The main boom tube of a drum lifter is too weak alone near its lifting cylinder. Design a reinforcement that goes inside it.

- The boom tube is 1,260 mm long, 75 × 50 mm outside and 65 × 40 mm inside, in steel with a yield point of 355 MPa.
- Measured from its rear end, a 19 mm pivot pin crosses it at 30 mm and a 20 mm cross hole at 1,087 mm. Both lie at the tube's mid-height and must stay open.
- Bending peaks at 460 mm, with about 7 kN m in the vertical plane.
- Stress there must stay below 240 MPa.
- The reinforcement can be reached from the tube's two open ends, and through a 20 mm hole in each side wall at 460 mm.
- One per machine, 200 machines a year.

The boom tube has a section modulus of about 20,800 mm³, so 7 kN m would put 337 MPa in it. The reinforcement has to add at least 40% without touching the outside.

A second tube fits the space and is bought to size: 63.5 × 38.1 mm with a 6.35 mm wall, in S355. It leaves 1.5 mm in height and 1.9 mm in width, enough to slide in. Together the two have about 32,500 mm³, and the stress falls to 215 MPa.

It runs the full 1,260 mm, so both ends can be welded where a torch reaches, and the side holes take plug welds at the point of most bending. The full length also takes it past the pivot, where each side of the pin then bears on 11.35 mm of steel instead of 5.

The liner rests on the tube's floor, so its two cross holes lie 0.75 mm above its own centre line. The tube's wall may vary by 10%, which moves the liner by 0.5 mm, too much for a close-fitting pin. Both holes are therefore cut through the two tubes together after welding, and the pivot hole is reamed to 19 mm.

CAD program (CadQuery, mm):

```python
"""Boom liner."""

import cadquery as cq

INCH = 25.4

TUBE_H, WALL = 75, 5
PIN_HOLE = 19
BOOM_TAIL = 30
CROSS_U = 1230
SPARE_U = 1057
LINER_W, LINER_H, LINER_WALL, LINER_R = 1.5 * INCH, 2.5 * INCH, INCH / 4, INCH / 2
LINER_LENGTH = BOOM_TAIL + CROSS_U
LINER_DROP = (TUBE_H - LINER_H) / 2 - WALL

cavity = (
    cq.Workplane("YZ")
    .rect(LINER_W - 2 * LINER_WALL, LINER_H - 2 * LINER_WALL)
    .extrude(LINER_LENGTH)
    .edges("|X")
    .fillet(LINER_R - LINER_WALL)
)

piece = (
    cq.Workplane("YZ")
    .rect(LINER_W, LINER_H)
    .extrude(LINER_LENGTH)
    .edges("|X")
    .fillet(LINER_R)
    .cut(cavity)
)

side = cq.Workplane("XZ", origin=(0, -LINER_W / 2, 0))

result = (
    piece
    .copyWorkplane(side)
    .pushPoints([(BOOM_TAIL, LINER_DROP)])
    .hole(PIN_HOLE)
    .copyWorkplane(side)
    .pushPoints([(BOOM_TAIL + SPARE_U, LINER_DROP)])
    .hole(20)
)
```
